Between the forearm tube and the stump's cuff of a powered prosthetic arm, one piece carries the battery and passes the bending on. Positions are in mm from the centre of its front face: x toward the elbow, y to the little finger, z up. The arm is a left one, so these axes are left-handed.

- Front: the tube enters 1 deep, 50 across; M3 screws at y, z = (±13, 10), (±11.5, −12); a 16 way for leads at z −1.
- Rear face at x 51, where the cuff is 64 across: pilot 16 x 1.6; M3 screws at (0, 18), (±14, −8); sensor lead at y 7, z −18.
- Battery 26 x 42 x 20.5, middle at x 26, underside at z 7, with an 8 mm foam pad above it to be squeezed by 30%. Its tray screws up at x 9.5 and 42.5, y 0, with 2.2 mm tapping screws.
- A converter board 28 x 43 hangs under the tray. All go in from below, past a lid that runs from x 3.6 to 49 and meets this part at z −12, with M2.5 screws at (7.6, ±20), (44.8, ±21.5).
- A lean on the hand pulls the underside: 14 N m at the front, 19 N m at the rear.
- 40 a year.

The trouble here is that the battery must go in from below, and that is the side a lean pulls. An open underside would leave the pull to the free edges of two thin side walls. Two sills, 8 mm high, therefore run along the opening and tie the end walls together. They stand 44 mm apart, so the 43 mm board still passes.

The end walls are 5.6 mm thick to hold the melted-in inserts for tube and cuff; the side walls are 2.4 mm. The piece is printed in PETG lying on the top of its box, with solid walls, so that the layers run along the arm and the pull does not part them.

Inside, four ribs hold the battery sideways with 0.5 mm of play on each side. The roof stops the foam pad at 5.6 mm, which is its 30% squeeze. A 16.3 mm bore centres the cuff and a 50.3 mm seat the tube.

CAD program (FreeCAD, mm):

```python
"""Housing. The origin is the wrist's centre and x runs to the fingertips: the front face is at x -100, the rear one at -151. y and z are as in the list above."""

import FreeCAD as App
import Part
from FreeCAD import Vector
import math

WALL = 2.4
SEAM = 0.2  # gap round covers
SLIP = 0.3  # play across pockets and spigots
TAP_PILOT = 1.9
INSERT_HOLE = 6
LID_SCREW = 2.5
LID_POST = 7.5
FRAME_SCREW = 3
BED_POST = 6
TUBE_END = -100
TUBE_D = 50
TUBE_PILOT = 1
TUBE_SCREWS = [(side * y, z) for y, z in ((13, 10), (11.5, -12)) for side in (-1, 1)]  # y, z
LEAD_WAY_Z, LEAD_WAY_D = -1, 16  # passes the five-pole plug on the leads
HOUSING_END = -151
BARREL = [(-95, 25.1), (TUBE_END, 26.5), (-106, 28), (-120, 30), (HOUSING_END, 32.2), (-156, 32.5)]  # x, radius; it runs on past both ends, where it is cut off
BOX_FOOT, BOX_TOP, BOX_R = (2, -125.5, 50.6, 54), (36, -121, 40, 49), 5.5  # z, middle, length, width
BOX_BLEND = 4  # from the box into the barrel
KEEL_Z, KEEL_W = -28, 26
BULKHEAD, FRONT_BEAM, REAR_BEAM = 5.6, (15.5, -16.6), (17, -23)  # the end walls; half width and foot of their parts inside the lid
LID_Z, LID_X = -12, (HOUSING_END + 2, TUBE_END - WALL)
LID_SCREWS = {(x, y * side): (end, side) for x, y, end in ((-107.6, 20, 1), (-144.8, 21.5, -1)) for side in (-1, 1)}
PACK, PACK_X, PACK_Z, PACK_PLAY, PACK_PAD = (26, 42, 20.5), -126, 7, 0.5, (23, 31, 8)  # two 102540 cells and their protection board
TRAY_SCREWS = {(PACK_X + way * 16.5, 0): (way, 0) for way in (1, -1)}
POWER_W = 43
SILL_Y, SILL_H = POWER_W / 2 + PACK_PLAY, 8  # the sills along the lid's opening, between which tray and converter pass
CUFF_SCREWS = [(0, 18), (-14, -8), (14, -8)]
CUFF_PILOT = (16, 1.6)
SENSOR_WAY, SENSOR_SLOT = [(x, 7, z) for x, z in ((-155.3, -39), (-155.3, -27), (-149.5, -15), (-143, -15))], (7, 4.4)


def rod(a, b, d):
    """A cylinder from point a to point b."""
    way = Vector(*b) - Vector(*a)
    return Part.makeCylinder(d / 2, way.Length, Vector(*a), way)


def posts(places, z0, z1, d):
    """Upright cylinders between two heights."""
    return [rod((x, y, z0), (x, y, z1), d) for x, y in places]


def rounded_rectangle(x, y, z, length, width, r):
    """A level rectangle with round corners, centred on x and y."""
    arcs = []
    for u, v, start in ((1, 1, 0), (-1, 1, 90), (-1, -1, 180), (1, -1, 270)):
        centre = Vector(x + u * (length / 2 - r), y + v * (width / 2 - r), z)
        arcs.append(Part.makeCircle(r, centre, Vector(0, 0, 1), start, start + 90))
    edges = []
    for arc, following in zip(arcs, arcs[1:] + arcs[:1]):
        edges += [arc, Part.makeLine(arc.Vertexes[-1].Point, following.Vertexes[0].Point)]
    return Part.Wire(edges)


def ears(places, z0, z1, d):
    """Upright posts that run on into the wall or corner beside them."""
    reach = 16
    solids = []
    for (x, y), (u, v) in places.items():
        outline = rounded_rectangle(x + u * reach / 2, y + v * reach / 2, z0, d + abs(u) * reach, d + abs(v) * reach, d / 2 - 0.1)
        solids.append(Part.Face(outline).extrude(Vector(0, 0, z1 - z0)))
    return solids


def slab(x, y, z):
    """A box between these limits."""
    return Part.makeBox(x[1] - x[0], y[1] - y[0], z[1] - z[0], Vector(x[0], y[0], z[0]))


TUBE_REAR = TUBE_END - TUBE_PILOT


def lengthwise(places, x0, x1, d):
    """Cylinders along the arm, at these y and z."""
    return [rod((x0, y, z), (x1, y, z), d) for y, z in places]


FRONT_WALL = TUBE_REAR - WALL  # where the lid ends
ROOM_X = (HOUSING_END + BULKHEAD, TUBE_REAR - BULKHEAD)
PAD_SEAT = PACK_Z + PACK[2] + 0.7 * PACK_PAD[2]  # the pack squeezes its foam by 30%


def housing_body(wall=0.0):
    """A barrel that swells toward the elbow, with the battery's box on top and a flat keel below; with wall, the room inside."""
    front, rear = (FRONT_WALL, LID_X[0] - SEAM) if wall else (TUBE_END, HOUSING_END)
    points = [Vector(x, r - wall, 0) for x, r in BARREL]
    curve = Part.BSplineCurve()
    curve.interpolate(points)
    ends = Part.makePolygon([points[-1], Vector(BARREL[-1][0], 0, 0), Vector(BARREL[0][0], 0, 0), points[0]])
    profile = Part.Wire([curve.toShape()] + ends.Edges)
    barrel = Part.Face(profile).revolve(Vector(0, 0, 0), Vector(1, 0, 0), 360)

    sections = []
    for (z, x, length, width), drop, r in ((BOX_FOOT, 0, BOX_R + 3), (BOX_TOP, wall, BOX_R)):
        sections.append(rounded_rectangle(x, 0, z - drop, length - 2 * wall, width - 2 * wall, r - wall))
    box = Part.makeLoft(sections, True, False)
    top = BOX_TOP[0] - wall
    box = box.makeFillet(BOX_R - 1 - wall, [e for e in box.Edges if e.CenterOfMass.z > top - 0.01])

    body = barrel.fuse(box)
    if not wall:
        # the line where the box leaves the barrel
        skin = [f for f in body.Faces if isinstance(f.Surface, Part.SurfaceOfRevolution)]
        body = body.makeFillet(BOX_BLEND, [e for f in skin for e in f.Edges if e.CenterOfMass.z > 1])

    keel_x = LID_X[0] - 1
    corners = [
        Vector(keel_x, -KEEL_W / 2 + wall / 2, KEEL_Z + wall),
        Vector(keel_x, KEEL_W / 2 - wall / 2, KEEL_Z + wall),
        Vector(keel_x, KEEL_W / 2 + 8 - wall, KEEL_Z + 14),
        Vector(keel_x, -KEEL_W / 2 - 8 + wall, KEEL_Z + 14),
    ]
    keel = Part.Face(Part.makePolygon(corners + corners[:1])).extrude(Vector(LID_X[1] - LID_X[0] - 2 - wall, 0, 0))
    body = body.fuse(keel)
    body = body.common(slab((rear, front), (-40, 40), (-40, 40)))
    return body.cut(slab((rear, front), (-40, 40), (-40, KEEL_Z + wall)))


def sensor_way():
    """The sensor lead's way, from the cuff into the housing."""
    points = [Vector(*p) for p in SENSOR_WAY]
    length, width = SENSOR_SLOT
    radius = width
    path = []
    start = points[0]
    for before, corner, after in zip(points, points[1:], points[2:]):
        u = (before - corner).normalize()
        v = (after - corner).normalize()
        half = u.getAngle(v) / 2
        a = corner + u * (radius / math.tan(half))
        b = corner + v * (radius / math.tan(half))
        middle = corner + (u + v).normalize() * (radius / math.sin(half) - radius)
        path += [Part.makeLine(start, a), Part.Arc(a, middle, b).toShape()]
        start = b
    path.append(Part.makeLine(start, points[-1]))

    r, reach = width / 2, (length - width) / 2
    up = Vector(0, 0, 1)
    foot = points[0]
    slot = Part.Wire([
        Part.makeCircle(r, foot + Vector(0, reach, 0), up, 0, 180),
        Part.makeLine(foot + Vector(-r, reach, 0), foot + Vector(-r, -reach, 0)),
        Part.makeCircle(r, foot + Vector(0, -reach, 0), up, 180, 360),
        Part.makeLine(foot + Vector(r, -reach, 0), foot + Vector(r, reach, 0)),
    ])
    return Part.Wire(path).makePipeShell([slot], True, False)


def lid_zone(gap):
    return slab((LID_X[0] - gap, FRONT_WALL - SEAM + gap), (-40, 40), (-40, LID_Z))


ribs = [slab((PACK_X + dx - 1, PACK_X + dx + 1), sorted((side * (PACK[1] / 2 + PACK_PLAY), side * 40)), (PACK_Z, 40)) for dx in (-8, 8) for side in (-1, 1)]
# The sills tie the two end walls together, and take the pull of a lean on the palm off the side walls' free edges.
sills = [slab((HOUSING_END, TUBE_END), sorted((side * SILL_Y, side * 40)), (-40, LID_Z + SILL_H)) for side in (-1, 1)]
pad_seat = slab((HOUSING_END, TUBE_END), (-40, 40), (PAD_SEAT, 40))
bosses = ears(LID_SCREWS, -40, 0, LID_POST) + ears(TRAY_SCREWS, PACK_Z, 40, BED_POST)
beams = [slab(x, (-half, half), (foot, LID_Z)) for x, (half, foot) in (((HOUSING_END, ROOM_X[0]), REAR_BEAM), ((ROOM_X[1], TUBE_END), FRONT_BEAM))]

room = housing_body(WALL).common(slab(ROOM_X, (-40, 40), (-40, 40))).cut(ribs + sills + [pad_seat] + bosses)
housing = housing_body().cut(room).cut(lid_zone(SEAM))
housing = housing.fuse(beams).removeSplitter()
housing = housing.cut(posts(LID_SCREWS, LID_Z, LID_Z + INSERT_HOLE, LID_SCREW + 1) + posts(TRAY_SCREWS, PACK_Z, PACK_Z + 7, TAP_PILOT))
# Front: the tube's seat, its inserts and the leads' opening. Rear: the cuff's pilot and inserts, and the sensor's lead.
housing = housing.cut(lengthwise([(0, 0)], TUBE_END, TUBE_REAR, TUBE_D + SLIP) + lengthwise([(0, LEAD_WAY_Z)], TUBE_END, ROOM_X[1], LEAD_WAY_D))
housing = housing.cut(lengthwise(TUBE_SCREWS, TUBE_END, ROOM_X[1], FRAME_SCREW + 1))
housing = housing.cut(lengthwise([(0, 0)], HOUSING_END, ROOM_X[0], CUFF_PILOT[0] + SLIP) + lengthwise(CUFF_SCREWS, HOUSING_END, HOUSING_END + INSERT_HOLE, FRAME_SCREW + 1))
housing = housing.cut(sensor_way())

result = housing
Part.show(result)
```
